One air supply has to be divided among five rubber tubes inside a flat box. Take the box's centre as datum, x across and y forward.

Four tubes leave forward at x = -24.6, -8.2, 8.2 and 24.6. A fifth leaves rearward at x = -24.6, and the supply hose arrives from the rear at x = 24.6. All are 6.5 mm outside with a 4 mm bore, and are pushed on by hand. The box's inner walls are at least 18 mm from the centreline in front and behind; the room is 70 mm long and 13 mm high.

Two pairs of ribs, 1.1 mm thick, at x = ±16.4, clasp a round body of 8 mm and must also keep it from sliding along x.

Air is at -80 to +100 kPa, and every path needs a clear 2 mm. Leaks show up as a weak hand. 30,000 pieces a year.

All six connections lie in one plane, so the part can be a straight rail with spigots, parted through that plane and injection moulded in ABS. Joining four bought tees would add six push-on joints, each a possible leak.

The rail is 8 mm across, to suit the ribs, and 59 mm long. A single core forms its bore from one end, tapering from 5.2 to 4.1 mm so that it can be drawn. The far end stays closed by 1.5 mm; the core's end needs a stopper. At 1.4 mm of wall, full pressure gives only 0.1 x 5.2 / 2.8 = 0.2 N/mm².

Each spigot is 6.5 mm long with a 4.8 mm barb, which stretches the tube's bore by 20 %. It stands on a thicker foot, which stops the tube 4.5 mm from the axis, and ends at 11 mm, well inside the walls. Its air way narrows to 2.1 mm.

Two collars, just inside the ribs, stop the rail from sliding.

The part in CadQuery (millimetres):

```python
"""Manifold. One rail with four finger outlets in front, and the thumb's outlet and the supply behind"""

import math
import cadquery as cq

TUBE_D = 6.5
TUBE_BORE, SPIGOT_D, BARB_D, BARB_L, AIR_D, SPIGOT_L = 4, 4.3, 4.8, 3, 2.1, 6.5
PORT_PITCH = 16.4
FRONT_PORTS = {name: (k - 1.5) * PORT_PITCH for k, name in enumerate(("index", "middle", "ring", "little"))}
REAR_PORTS = {"thumb": -1.5 * PORT_PITCH, "supply": 1.5 * PORT_PITCH}
RAIL_D = 8
RAIL_L = 59
RAIL_BORE = 5.2
RAIL_FOOT = 4.5
SADDLE_T = 1.25


def turned(profile):
    """A solid of revolution from points radius, height along Y."""
    return cq.Workplane("XY").polyline(profile).close().revolve(360, (0, 0, 0), (0, 1, 0))


def spigot(root):
    """Radius and height of a barbed spigot from its root outward."""
    tip = root + SPIGOT_L
    return [(SPIGOT_D / 2, root), (SPIGOT_D / 2, tip - BARB_L), (BARB_D / 2, tip - BARB_L), (TUBE_BORE / 2, tip)]


def air_way(start, end):
    """A core pin's hole along Y, tapering from its mouth."""
    return turned([(0, start), (AIR_D / 2 + 0.12, start), (AIR_D / 2, end), (0, end)])


PORTS = [(x, 0) for x in FRONT_PORTS.values()] + [(x, 180) for x in REAR_PORTS.values()]


def rail_bore():
    taper = (RAIL_L - 1.5) * math.tan(math.radians(0.55))
    return turned(
        [(0, RAIL_L / 2), (RAIL_BORE / 2, RAIL_L / 2), (RAIL_BORE / 2 - taper, 1.5 - RAIL_L / 2), (0, 1.5 - RAIL_L / 2)]
    ).rotate((0, 0, 0), (0, 0, 1), -90)


tail = turned([(0, 0), (TUBE_D / 2 - 0.4, 0), (TUBE_D / 2 - 0.4, RAIL_FOOT), *spigot(RAIL_FOOT), (0, RAIL_FOOT + SPIGOT_L)])
air, bore = air_way(RAIL_FOOT + SPIGOT_L, 0), rail_bore()

part = cq.Workplane("YZ").circle(RAIL_D / 2).extrude(RAIL_L / 2, both=True)
for side in (-1, 1):  # collars between the saddles
    x = side * (PORT_PITCH - SADDLE_T - 0.2)
    collar = cq.Workplane("YZ", origin=(x, 0, 0)).circle(RAIL_D / 2 + 0.7).extrude(SADDLE_T / 2, both=True)
    part = part.union(collar)
for x, angle in PORTS:
    part = part.union(tail.rotate((0, 0, 0), (0, 0, 1), angle).translate((x, 0, 0)))
for x, angle in PORTS:
    part = part.cut(air.rotate((0, 0, 0), (0, 0, 1), angle).translate((x, 0, 0)))

result = part.cut(bore)
```
